- Needed: an anchor for a cable inside a robot's forearm. The forearm rolls 190° each way, and the twist must stay behind this point, because the cable branches beyond it.
- It closes the end of the forearm's neck: a ring face with a 68 mm bore and a 90 mm outside diameter.
- Three M3 threads, 7 mm deep, stand in that face on a 79 mm circle, evenly spaced. The neck's axis is the datum.
- The neck then slides into a 90 mm bore, with this piece already on.
- A bought M20 × 1.5 cable gland with a 6 mm thread grips the 14 mm cable on the axis.
- Load: the twist and light pull of about 1 m of cable.
- Closed, dry space. 200 a year.

The cable's twist has to pass from the gland into the neck, so the plate is a plain disc bolted to the ring face. Three M3 screws at 39.5 mm radius hold a cable's twist easily.

The diameter is 88 mm. That covers the ring face and leaves 1 mm all round when the neck enters its 90 mm bore, so the plate never takes over the centring.

Thickness comes from the gland. Stock plate of 4.76 mm gives three turns of the M20 × 1.5 thread, enough for a cable that is only twisted and lightly pulled. Thinner sheet would need a lock nut.

6061 taps cleanly and needs no coating in a dry space. The disc is laser-cut, and its holes are drilled and tapped in a jig. Tumbling takes the burrs off before a cable is pulled past them.

The model, in OpenSCAD:

```openscad
// Gland plate. Y is the neck's axis; the neck's ring face lies at y = -276, and the plate stands on it toward +Y, away from the neck.

$fn = 192;

CLEAR = 3.4;  // M3
STOUT = 4.76;

GLAND = 20;  // M20 x 1.5
TUBE_FRONT = -280;
NECK_BORE = 68;
NECK_SPIGOT = 90;
NECK_PILOT = 4;
NECK_END = TUBE_FRONT + NECK_PILOT;

module ring(pcd, count) {
    for (k = [0 : count - 1])
        rotate(360 * k / count)
            translate([pcd / 2, 0])
                children();
}

// shuts the neck; its gland keeps the twist of the forearm's roll off the cable's branches
module gland_plate() {
    translate([0, NECK_END + STOUT, 0])
        rotate([90, 0, 0])
            linear_extrude(STOUT)
                difference() {
                    circle(d = NECK_SPIGOT - 2);
                    ring((NECK_BORE + NECK_SPIGOT) / 2, 3)
                        circle(d = CLEAR);
                    circle(d = GLAND);
                }
}

gland_plate();
```
